- Conductor that joins the end of one 18650 cell to the opposite pole of the next in a three-cell drill pack.
- Cell centres are 18.5 mm apart and the two ends are level.
- The positive pole is a button 6.6 mm across. It stands 1.2 mm above the rim of its can, which is the negative pole and must not be touched.
- It is joined to both cells for good, without heating them much.
- Current: 25 A in the long run, 66 A for moments.
- The pack is shaken by a hammer drill and may be damp in storage.
- Each pack has two, so 600,000 are needed a year.

Resistance welding heats a cell least, and it wants a thin strip that is not too good a conductor. Plain DC01 steel, 0.2 mm thick, welds well and is cheap; 3 µm of nickel keeps rust off.

The shape is a straight strip with round ends, 7 mm wide and 25.5 mm long, centred on both poles. Seven millimetres covers the button, with room for a pair of weld spots. The strip stays flat, so it passes 1.2 mm above the can's rim and needs no bend. With no corners, it has nothing to cut into a cell's sleeve. One stroke blanks it from strip.

Steel costs some heat. Over 18.5 mm the link has about 0.13 × 18.5 / (7 × 0.2) = 1.7 milliohms, so 1.1 W at 25 A and some 7.5 W at 66 A, which lasts only moments. Pure nickel would roughly halve that, at a higher price; the temperature at 25 A is to be tested.

CAD program (CadQuery, mm):

```python
"""Cell link."""

import cadquery as cq

LINK_T = 0.2

result = cq.Workplane("XY").slot2D(2 * 9.25 + 7, 7).extrude(LINK_T)
```
